- Needed: 16,000 a year, two per robotic mower.
- It holds a sealed 40 kHz ultrasonic head in a forward-facing pocket of the mower's plastic hood, and keeps the head's vibration out of the hood.
- Head: 14 mm diameter, 10.5 mm long, its face 0.5 mm behind the pocket's mouth. Its lead leaves at the back.
- Pocket, measured from the head's axis: 19 mm wide at 11.7 mm above, 28.8 mm at 6.4 mm above, 44.8 mm at 30 mm below, with straight sides between. It is open below, and its section is constant for 16 mm from the mouth.
- The head is pushed in from the front by hand and must stay there without parts of its own.
- Rain, sun and grass dust.

Holding the head and isolating it can be one job if the part is soft, so it is a single block of EPDM, which stands sun and rain. It is compression moulded.

The block follows the pocket's sloping sides and flat top for 13 mm, within the constant section. It ends 11 mm below the axis, which leaves about 4 mm of rubber under the head and nearly 5 mm above it.

The bore is 13.6 mm for a 14 mm head, so the stretched rubber grips it. It is as deep as the head is long. The 4 mm behind it stop the head from being pushed through, and a 6 mm hole there passes the lead. At the front a round lip, 19 mm across, carries the grip forward to the head's face. The block is glued into the pocket.

CAD program (CadQuery, mm):

```python
"""Sonar sleeve."""

import cadquery as cq

EAR_D = 14
EAR_INSIDE = [(22.4, -30), (14.4, 6.4), (9.5, 11.7)]


def both(half):
    """The whole outline of which the left half is given."""
    return [*half, *[(-p[0], *p[1:]) for p in half[::-1]]]


def front_prism(profile, y0, y1):
    return cq.Workplane("XZ", origin=(0, y0, 0)).polyline(profile).close().extrude(y0 - y1)


(u0, w0), (u1, w1), crown = EAR_INSIDE
foot = -11
sleeve = (
    front_prism(both([(u1 + (u0 - u1) * (w1 - foot) / (w1 - w0), foot), (u1, w1), crown]), 2, 15)
    .union(cq.Workplane("XZ", origin=(0, 2, 0)).circle(EAR_D / 2 + 2.5).extrude(1.5))
    .cut(cq.Workplane("XZ").circle(EAR_D / 2 - 0.2).extrude(-11))  # stretched over the head
    .cut(cq.Workplane("XZ").circle(3).extrude(-16))
)

result = sleeve
```
